- A small servo turns a robot's eye. This part joins the servo to the strip that carries it.
- Servo: case 22.8 x 11.6 mm, lying crosswise. Its ears are 32.3 mm long, with 2.2 mm holes 28 mm apart, and face forward; 15 mm of case extends behind them.
- Strip: 10 mm wide, under the servo, its top face 10.2 mm below the case's centre line. M3 screws go in from above, 7 and 17 mm behind the ears' rear face; their heads are 2.4 mm high.
- The servo, with its eye already fitted, must go in from above.
- Loads: 20 g and 0.13 N m at stall.
- It is seen from the front beside a white eye, and should be dark.
- Two in each head, left and right: 20 a year.

Two faces at a right angle, one for the ears and one for the strip, make this a single bend in 1 mm aluminium. At stall the ears load it with 130 / 28 = 4.6 N each, which thin sheet carries easily.

The upright face is 33 mm wide and 15 high. A slot, open at the top, lets the servo drop in with its eye on. It is 23.3 mm wide, for 0.25 mm of room each side, and stops 4.15 mm up, clear of the bend.

Thin sheet matters under the case, which is 4.4 mm above the strip. Sheet and screw head take 3.4, so 1 mm is left.

The foot, 22 mm long, tapers toward its rear by two 10 mm corner cuts. The part is symmetrical, so one shape serves both eyes. It is anodised black.

The model, in OpenSCAD:

```openscad
// Eye bracket.

$fn = 96;

SIDES = [-1, 1];  // the viewer's left and right
M2_CLEAR = 2.2;
MICRO_LENGTH = 22.8;
MICRO_WIDTH = 11.6;
MICRO_PITCH = 28;
WINDOW_PLAY = 0.5;
STRIP_W = 10;
STRIP_HOLE = 3.2;
BRACKET_T = 1;
BRACKET_RISE = 10.2;
BRACKET_H = 19;
BRACKET_EAR_H = 15;
BRACKET_EARS = 33;
EYE_BRACKET_L = 22;
EYE_BRACKET_HOLES = [7, 17];
eps = 0.01;

function arc(centre, r, from, to, steps = $fn / 4) =
    [for (i = [0 : steps]) let (a = from + (to - from) * i / steps) centre + r * [cos(a), sin(a)]];

// Sheet with one square bend along y, at a radius of its thickness: the leg lies on z = 0 toward -x, the flange's outer face is x = 0.
module angle(leg, flange, y0, y1, t) {
    bend = [-2 * t, 2 * t];
    translate([0, y1, 0])
        rotate([90, 0, 0])
            linear_extrude(y1 - y0)
                polygon(concat(
                    [[-leg, 0]],
                    arc(bend, 2 * t, -90, 0),
                    [[0, flange], [-t, flange]],
                    arc(bend, t, 0, -90),
                    [[-leg, t]]
                ));
}

// What is cut out of a bracket's flange for a micro servo whose case is centred at y = middle.
module servo_fork(middle) {
    window = MICRO_LENGTH + WINDOW_PLAY;
    translate([middle - window / 2, BRACKET_RISE - (MICRO_WIDTH + WINDOW_PLAY) / 2])
        square([window, BRACKET_H]);
    for (s = SIDES)
        translate([middle + s * MICRO_PITCH / 2, BRACKET_RISE])
            circle(d = M2_CLEAR);
}

// Triangles that chamfer the free corners of the leg.
module leg_corners() {
    x = -EYE_BRACKET_L;
    y = BRACKET_EARS / 2;
    for (s = SIDES)
        polygon([
            [x - eps, s * (y - STRIP_W - eps)],
            [x + STRIP_W + eps, s * (y + eps)],
            [x - eps, s * (y + eps)]
        ]);
}

difference() {
    angle(EYE_BRACKET_L, BRACKET_EAR_H, -BRACKET_EARS / 2, BRACKET_EARS / 2, BRACKET_T);

    translate([0, 0, -eps])
        linear_extrude(BRACKET_T + 2 * eps)
            leg_corners();

    translate([-BRACKET_T - eps, 0, 0])
        rotate([90, 0, 90])
            linear_extrude(BRACKET_T + 2 * eps)
                servo_fork(0);

    for (d = EYE_BRACKET_HOLES)
        translate([-d, 0, -eps])
            cylinder(d = STRIP_HOLE, h = BRACKET_T + 2 * eps);
}
```
